Each finger of a hand exerciser hangs on a short chain that should stay firm until the finger resists, then yield. You're designing the spring that does this for the three shorter chains.

A chain has seven pins, 10 mm apart. At rest each pin sits on a stop, bent 4.5° downward, and the spring must press it there with at least 0.3 N m. Under load each pin straightens by up to 3°, possibly at every stroke.

The links leave a groove below the pins, 6.1 mm wide, with its roof 6.3 mm under the pin line. It closes to slots 1.1 mm high at both ends, which begin 6 mm before the first pin and 11 mm beyond the last. The slots' floors are 14 mm before the first pin and 17.5 mm beyond the last. The groove grows a little longer as the chain straightens, so the spring must be free to slide in it. Skin and cleaning agents come near it. 900 a year.

A flat strip fits the groove and loads all seven pins at once, where a coil at each pin would need seven springs. I use 301 stainless, 6 x 1 mm, which resists cleaning agents.

As it lies in the chain, it follows an arc of 120.5 mm radius through 7 × 4.5 = 31.5°, with straight tails of 8 and 11.5 mm that end in the slots. When the chain straightens, the groove grows by 7 × 6.8 × 0.052 = 2.5 mm and the tips draw back. They lie 7 and 5.5 mm deep in their slots, so neither slips out. At rest each tip stops 1 mm short of its slot's floor, which allows for tolerances. It needs no fastening.

The preload comes from a free form that is bent 2.7° a pin tighter than it sits: an arc of 75.3 mm radius through 7 × 7.2 = 50.4°, between the same straight tails. The program draws this form. Over 9.5 mm of strip per pin, 2.7° give 190,000 × 0.5 × 0.047/9.5 = 470 N mm, or 0.47 N m, at about 470 MPa. On the upper stops the bend is 5.7° a pin and the stress about 5.7 × 175 = 1,000 MPa, so the strip must be 301 of the hardest temper, with 1,500 MPa tensile strength, and the life test must be run on this form.

For the five middle pins 2° would do, with 0.35 N m. The first and last would then get only about 0.24 N m, a fifth too little, because there only the tip in its slot keeps the strip bent. At the first pin, 2° shift the tip by 0.035 × 13 = 0.45 mm, and the slot's play takes 0.1 mm of it. Over the 17.5 mm from the middle of the first link to the tip, that leaves 3 × 190,000 × 0.5 × 0.35/17.5³ = 18.6 N, or 18.6 × 13 = 242 N mm at the pin; the last pin fares the same. At 2.7° the first tip shifts by 0.047 × 13 = 0.61 mm, and 0.51 mm of it is left to bend the strip. That gives 3 × 190,000 × 0.5 × 0.51/17.5³ = 27.1 N, or 27.1 × 13 = 353 N mm, over the 0.3 N m needed. At the last pin 0.047 × 16.5 - 0.1 = 0.68 mm is left over 21 mm of strip, which gives 3 × 190,000 × 0.5 × 0.68/21³ = 20.9 N, or 20.9 × 16.5 = 345 N mm. I bend all seven pins alike, because a tighter bend at the first and last alone would partly be lost: the groove is open below, so the strip would sag away from the middle links.

The part in OpenSCAD (millimetres):

```openscad
// Chain spring in its free form, with the first pin's axis on z. In the chain it lies flatter.

$fn = 360;

CHAIN_LINKS = [6, 6, 6, 8];  // index to little finger of a right hand (threaded on in reverse for a left)
CHAIN_PITCH = 10;
CHAIN_RIDGE = 7.3;
DROOP = 4.5;
STRIP_W = 6;
STRIP_T = 1;
STRIP_Y = STRIP_T / 2 - CHAIN_RIDGE;
STRIP_ENDS = [13, 16.5];
STRIP_FREE = 2.7;  // degrees a pin that it is bent further than it sits; 0 draws it as it lies in the chain

STRIP_R = CHAIN_PITCH / 2 / tan(DROOP / 2) + STRIP_Y;
STRIP_TAILS = [for (end = STRIP_ENDS) end - CHAIN_PITCH / 2];
links = CHAIN_LINKS[0];

bend = (links + 1) * (DROOP + STRIP_FREE);
free_r = STRIP_R * DROOP / (DROOP + STRIP_FREE);  // the arc keeps its length
steps = ceil($fn * bend / 360);

// One face of the strip, from tail to tail, around the arc's centre
function face(r) = [
    [-STRIP_TAILS[0], r],
    for (i = [0:steps]) r * [sin(bend * i / steps), cos(bend * i / steps)],
    r * [sin(bend), cos(bend)] + STRIP_TAILS[1] * [cos(bend), -sin(bend)]
];

function reversed(points) = [for (i = [len(points) - 1:-1:0]) points[i]];

translate([-CHAIN_PITCH / 2, STRIP_Y - free_r, 0])
    linear_extrude(height = STRIP_W, center = true)
        polygon(concat(face(free_r + STRIP_T / 2), reversed(face(free_r - STRIP_T / 2))));
```
